In a robot's claw, one micro servo moves two fingers; this piece carries the first finger and must turn the second equally the other way, about a pivot 14 mm off. Heights count from the palm's front face. The servo's horn is a single arm, 12 mm long, tapering from 7.2 to 4 mm and 1.5 mm thick, with its top at 2.4 mm and an M2.5 screw whose head is 5 mm across. The finger's bar starts at 0.4 mm, is 9.5 mm wide and runs back 33.2 mm past the palm; its 6.2 mm square hole lies 19.7 mm from the pivot, on a line 32° outward from straight down. A second arm's peg fills the hole's last 4.5 mm, and a 2.9 mm screw comes through it from behind. The stall torque is 0.18 N m, and the yearly need is ten.

Gear and finger arm are one piece, so the torque crosses no extra joint. Sintered PA12 needs no tooling for ten a year, and the teeth stand upright in the printer, where it is finest.

Equal motion on a 14 mm centre distance asks for two gears of 14 mm pitch diameter: 14 teeth of module 1, coarse enough to print, with 0.15 mm of backlash. If the second finger jams, a tooth takes 0.18 / 0.007 = 26 N. On a 7 mm face that is about 26 / (7 x 1 x 0.28) = 13 MPa at the root, which the nylon bears.

The horn lies in a pocket 2 mm deep that follows its taper, so its whole arm drives. The screw's head is sunk, with 1.2 mm of nylon beneath it. The finger arm is 4 mm thick. Its 6 mm square peg is 28.2 mm long, which leaves the hole's end free, and a pilot in the peg's tip takes the screw that clamps the finger.

The model, in CadQuery:

```python
"""Drive gear. The claw servo's horn lies in a pocket along its arm.
The pivot is the z axis; z = 0 lies 0.4 mm in front of the palm's front face, and +z points away from the palm."""

import math
import cadquery as cq

PLAY = 0.2  # printed pieces that are pushed together
GAP = 0.5  # between faces that pass each other
LEAD = 0.4  # lead-in chamfers
CLEAR_25 = 2.9
PILOT_29 = 2.3
HORN_WEB = 1.2
HORN_SUNK = 2
CHEEK_GRIP = 1.2
MICRO_UP = 6.8
MICRO_DOWN = 15.9
MICRO_COLLAR_H = 4
MICRO_SPLINE_H = 3
MICRO_TIP = MICRO_UP + MICRO_COLLAR_H + MICRO_SPLINE_H
MICRO_HORN_W = 7.2
MICRO_HORN_TIP = 4
MICRO_HORN_L = 12
MICRO_HORN_TOP = MICRO_TIP + HORN_WEB
POST_L = 8  # depth of the screw's pilot in the peg
GEAR_MODULE, GEAR_TEETH, GEAR_BACKLASH = 1, 14, 0.15
GEAR_T = 7
PALM_PLATE = 3.7
ARM_T, ARM_GAP = 4, 0.4
PALM_Z = (PALM_PLATE + PLAY + MICRO_DOWN + MICRO_HORN_TOP - HORN_SUNK - ARM_GAP) / 2
ARM_Z = PALM_Z + ARM_GAP
ARM_ANGLE, ARM_L, FINGER_W, ARM_HUB, ARM_NECK = 32, 24.4, 9.5, 11, 7.5
DRIVE_HORN_TURN = -90 - ARM_ANGLE
BAR_FROM, PEG, BACK_PEG_L = 15, 6, 4.5
PEG_AT = (BAR_FROM + ARM_L) / 2
SLEEVE_SINK = 6


def micro_horn(depth, play=0.0):
    """The horn along +x, standing on z = 0."""
    edge = [(0, (MICRO_HORN_W + play) / 2), (MICRO_HORN_L + play / 2, (MICRO_HORN_TIP + play) / 2)]
    blade = (
        cq.Workplane("XY")
        .polyline([(x, -y) for x, y in edge] + edge[::-1])
        .close()
        .extrude(depth)
        .edges("|Z and >X")
        .fillet(1.5)
    )
    return blade.union(cq.Workplane("XY").circle((MICRO_HORN_W + play) / 2).extrude(depth))


def gear_outline():
    """Involute teeth, 20 degrees."""
    pitch = GEAR_MODULE * GEAR_TEETH / 2
    base, tip, root = pitch * math.cos(math.radians(20)), pitch + GEAR_MODULE, pitch - 1.25 * GEAR_MODULE

    def involute(r):
        return math.degrees(math.tan(math.acos(base / r)) - math.acos(base / r))

    def half(r):
        return 90 / GEAR_TEETH - math.degrees(GEAR_BACKLASH / 4 / pitch) + involute(pitch) - involute(r)

    def polar(r, a):
        return r * math.cos(math.radians(a)), r * math.sin(math.radians(a))

    outline = cq.Workplane("XY").moveTo(*polar(root, -half(base)))
    for k in range(GEAR_TEETH):
        mid = 360 * k / GEAR_TEETH
        if k:
            outline = outline.lineTo(*polar(root, mid - half(base)))
        outline = (
            outline.lineTo(*polar(base, mid - half(base)))
            .threePointArc(polar(pitch + 0.2, mid - half(pitch + 0.2)), polar(tip, mid - half(tip)))
            .lineTo(*polar(tip, mid + half(tip)))
            .threePointArc(polar(pitch + 0.2, mid + half(pitch + 0.2)), polar(base, mid + half(base)))
            .lineTo(*polar(root, mid + half(base)))
        )
    return outline.close()


def finger_arm(peg):
    """Hub and arm on z = 0, with the square peg that enters the finger below."""
    edge = [(ARM_NECK / 2, 0), (FINGER_W / 2, -BAR_FROM), (FINGER_W / 2, -ARM_L)]
    hub = cq.Workplane("XY").circle(ARM_HUB / 2).extrude(ARM_T)
    bar = cq.Workplane("XY").polyline([(-x, y) for x, y in edge] + edge[::-1]).close().extrude(ARM_T)
    post = (
        cq.Workplane("XY", origin=(0, -PEG_AT, -peg))
        .rect(PEG, PEG)
        .extrude(peg)
        .faces("<Z")
        .chamfer(LEAD)
        .faces("<Z")
        .workplane(centerOption="CenterOfMass")
        .hole(PILOT_29, POST_L)
        .faces("<Z")
        .edges("%CIRCLE")
        .chamfer(LEAD)
    )
    return hub.union(bar).union(post)


arm = finger_arm(2 * ARM_Z - BACK_PEG_L - GAP).rotate((0, 0, 0), (0, 0, 1), -ARM_ANGLE)
horn = micro_horn(HORN_SUNK, PLAY).rotate((0, 0, 0), (0, 0, 1), DRIVE_HORN_TURN)

gear = (
    arm.union(gear_outline().extrude(GEAR_T))
    .cut(horn)
    .cut(cq.Workplane("XY").circle(CLEAR_25 / 2).extrude(ARM_T))
    .cut(cq.Workplane("XY", origin=(0, 0, HORN_SUNK + CHEEK_GRIP)).circle(SLEEVE_SINK / 2).extrude(GEAR_T))
)

result = gear
```
